An operator's floor on a log crane folds up about two 20 mm hinge pins, and each pin needs a support at its inner end. Measured from the pin's axis, the rail to hang it from is a 40 mm square steel tube, 3 mm thick and rounded to 6 mm at its corners, whose underside is 65 mm higher and whose centre line is 55 mm further back. The floor's 34 mm hinge boss turns 1 mm beside the support. With a 1,200 N person at the floor's outer edge, the pin pulls down on this support with about 7 kN. It is used outdoors; the yearly need is 240.

The pin hangs below and ahead of the rail, so the piece is a short arm in bending. A flat laser-cut plate of 8 mm S355, welded under the rail, does this without any folding.

At the rail, 7 kN on 55 mm makes 385 Nm. Across the 40 mm that lie under the tube this gives about 180 MPa, and the direct pull adds 22. Only 28 mm of this touch the tube's flat, between its rounded corners; on these alone it would be 399 MPa in all, over the steel's 355. The weld must therefore fill the gaps under both corners, out to the full 40 mm. The top edge is 48 mm long and stands 8 mm proud of the rail on the side toward the pin. From there two straight edges run down, tangent to a 26 mm radius round the pin. The hole is 20.3 mm, so the pin enters freely after welding and painting.

The part in OpenSCAD (millimetres):

```openscad
// Hinge bracket. The pin's axis stands at (-272, 485); x runs back and y up.

$fn = 96;
eps = 0.01;

SLIP = 0.3;  // the hole is this much over the pin's 20 mm
HINGE_PIN = 20;
DECK_T = 8;
DECK_HINGE = [-272, 485];
HINGE_HOLE = HINGE_PIN + SLIP;
RAIL = 40;
RAIL_X = -217;
RAIL_Z = 570;

// Through holes along Z.
module holes(d, points) {
    for (p = points)
        translate([p[0], p[1], -eps])
            cylinder(d = d, h = DECK_T + 2 * eps);
}

low = RAIL_Z - RAIL / 2;

difference() {
    linear_extrude(DECK_T)
        hull() {
            polygon([
                [RAIL_X + RAIL / 2, low],
                [RAIL_X - RAIL / 2 - 8, low],
                DECK_HINGE
            ]);
            translate(DECK_HINGE) circle(r = 26);
        }
    holes(HINGE_HOLE, [DECK_HINGE]);
}
```
